Two worm motors, for turning and nodding a robot's head, each drive a spur gear of module 1, 7 mm wide. One has 80 teeth at 50 mm centres, the other 40 teeth at 30 mm. The same pinion should serve both; 400 a year. It sits on an 8 mm stub and is clamped between a collar 16 mm across and a disc spring 16 mm across, so that it slips when a hand forces the head, at 0.8 N m on one drive and 1.3 N m on the other. From the collar's face, the gears reach from 1.3 mm below to 5.7 mm above, and there is room for 7.2 mm of pinion. Dry, with rare slipping.

Both centre distances give the same answer: 50 mm with 80 teeth and 30 mm with 40 teeth each leave 20 teeth. The root circle is then 17.5 mm across, so the 16 mm collar and spring bear on solid faces inside the teeth.

It slips at 1.3 N m at most, which is 130 N at the 10 mm pitch radius. Over the 5.7 mm of width in mesh that is about 70 MPa at the tooth's root, comfortable for 303 stainless steel. The steel also bears the rubbing on both faces and won't rust where no coating could last.

I make it 6.5 mm wide, which covers the whole mesh and stays inside the room. The bore is 8.03 mm: it turns on the stub without wobbling. The blank is turned, so that bore and faces run true, and then hobbed with 0.1 mm taken off for backlash.

CAD program (OpenSCAD, mm):

```openscad
// Pinion.

$fn = 96;

MODULE = 1;
BACKLASH = 0.1;
PINION_TEETH = 20;
PINION_W = 6.5;
CLUTCH_D = 8;

STEPS = 4; // facets per span of a flank and per root arc
eps = 0.01;

function polar(r, angle) = r * [cos(angle), sin(angle)];

// Slopes of a smooth cubic through the points p; the end slopes stay fixed
function relax(p, m, n = 24) =
    n == 0 ? m :
    relax(p, [for (i = [0 : len(p) - 1])
        i == 0 || i == len(p) - 1 ? m[i]
            : (3 * (p[i + 1] - p[i - 1]) - m[i - 1] - m[i + 1]) / 4], n - 1);

function slopes(p) =
    let (e = len(p) - 1)
    relax(p, [for (i = [0 : e])
        i == 0 ? (-11 * p[0] + 18 * p[1] - 9 * p[2] + 2 * p[3]) / 6
        : i == e ? (11 * p[e] - 18 * p[e - 1] + 9 * p[e - 2] - 2 * p[e - 3]) / 6
        : (p[i + 1] - p[i - 1]) / 2]);

function spline(p) =
    let (m = slopes(p), e = len(p) - 1)
    [for (i = [0 : e - 1], j = [0 : STEPS - 1])
        let (t = j / STEPS, u = 1 - t)
        p[i] * (1 + 2 * t) * u * u + m[i] * t * u * u
            + p[i + 1] * t * t * (3 - 2 * t) - m[i + 1] * t * t * u,
     p[e]];

function reverse(p) = [for (i = [len(p) - 1 : -1 : 0]) p[i]];

// Involute teeth of 20 degrees; the first stands on +x.
module gear_outline(teeth) {
    pitch = MODULE * teeth / 2;
    alpha = 20;
    base = pitch * cos(alpha);
    tip = pitch + MODULE;
    root = pitch - 1.25 * MODULE;

    function involute(r) =
        let (a = acos(base / r)) tan(a) * 180 / PI - a;
    function half(r) =
        (PI * MODULE / 2 - BACKLASH) / (2 * pitch) * 180 / PI
            + involute(pitch) - involute(max(r, base));

    radii = [for (k = [0 : 5]) root + (tip - root) * k / 5];
    function flank(middle, side) =
        spline([for (r = radii) polar(r, middle + side * half(r))]);

    gap = 360 / teeth - 2 * half(root);

    polygon([for (k = [0 : teeth - 1])
        let (middle = 360 * k / teeth)
        each concat(
            flank(middle, -1),
            [polar(tip, middle)],
            reverse(flank(middle, 1)),
            [for (j = [1 : STEPS - 1])
                polar(root, middle + half(root) + gap * j / STEPS)]
        )]);
}

difference() {
    linear_extrude(height = PINION_W)
        gear_outline(PINION_TEETH);
    translate([0, 0, -eps])
        cylinder(r = CLUTCH_D / 2 + 0.015, h = PINION_W + 2 * eps);
}
```
